A treadmill belt sheds dust, and a ball screw runs right under it. Keep the dust off the screw.

The belt is 580 wide and sits on a platform that slides across the machine; the screw lies across too, and stays with the base. Your part rides on the platform. Datum: the top of the platform's cross beam, at the beam's rear edge, on the belt's middle line. The beam is aluminium, 80 wide with a 5 wall, and may be tapped. The screw's axis is 63 behind that edge and 52 below the beam's top; the nut's flange is 62 across. The screw's housing, 100 wide about the same axis, reaches to 4 below the beam's top, and your part passes over it. The screw's thread runs from 118 right of the middle line to 430 left of it. The belt's return run is 24 above. Two stringers stand on the beam, 720 apart inside, and the belt frame's side channels pass 10 above it, from 286 to 336 off the middle line.

No one steps here. The platform jumps up to 180 to each side, and accelerates sideways at up to 23 m/s². Sixty a year.

Dust falls from the belt, and the belt moves with this part. So a flat roof a little wider than the belt catches what falls. At 700 it reaches 60 past the belt on each side.

Flat ends wouldn't keep what it catches. A jump at 2.3 times gravity would slide loose dust off them, and beyond the left end the thread lies bare: 80 of it with the platform in the middle, and 260 after a jump to the right. So both ends are folded up into lips 12 high, 700 over their outer faces; they stand 10 off the stringers and 12 off the channels.

It is 160 deep: 30 lies on the beam and 130 overhangs, past the housing's far side at 113. Aluminium 5052 sheet, 2 thick, weighs 0.6 kg and sags only 0.04 mm under its own weight, so the 4 mm over the housing stays free. A folded rim isn't needed for stiffness, so the part is laser-cut and bent only at its two ends, with a radius of 2 inside. The lips' free corners are rounded to 5.

Four 4.5 holes, 200 apart and 15 from the front edge, take M4 screws into the beam. Bare aluminium is enough indoors.

The part in FreeCAD (millimetres):

```python
"""Dust roof, from the middle of its front edge, 30 before the datum; x runs to the rear, and the underside is z = 0."""

import FreeCAD as App
import Part
from FreeCAD import Vector

CLEAR = {3: 3.2, 4: 4.5, 5: 5.5, 6: 6.6, 8: 9, 10: 11, 12: 13.5}  # ISO 273
DUST_ROOF, ROOF_FROM, ROOF_SCREW_X, ROOF_SCREW_Y = (160, 700, 2), 1230, 1245, (-300, -100, 100, 300)  # over the ball screw; both x count from the machine's front, where the beam's rear edge is at 1260
ROOF_LIP = 12  # height of the ends over the underside; they keep the dust on in a jump
ROOF_SCREWS = [(ROOF_SCREW_X - ROOF_FROM, y) for y in ROOF_SCREW_Y]


def round_bottomed_box(length, wide, z, radius):
    """Box from z up to the lips' tops, with its two lower edges along x rounded."""
    box = Part.makeBox(length, wide, ROOF_LIP - z, Vector(0, -wide / 2, z))
    edges = [e for e in box.Edges if abs(e.CenterOfMass.z - z) < 1e-4 and abs(e.Length - length) < 1e-4]
    return box.makeFillet(radius, edges)


def make_dust_roof():
    length, wide, t = DUST_ROOF
    # the lower half of a flat tube
    roof = round_bottomed_box(length, wide, 0, 2 * t).cut(round_bottomed_box(length, wide - 2 * t, t, t))
    corners = [e for e in roof.Edges if abs(e.CenterOfMass.z - ROOF_LIP) < 1e-4 and abs(e.Length - t) < 1e-4]
    roof = roof.makeFillet(5, corners)  # the lips' free corners
    holes = [Part.makeCylinder(CLEAR[4] / 2, t + 2, Vector(x, y, -1)) for x, y in ROOF_SCREWS]
    return roof.cut(holes)


result = make_dust_roof()
Part.show(result)
```
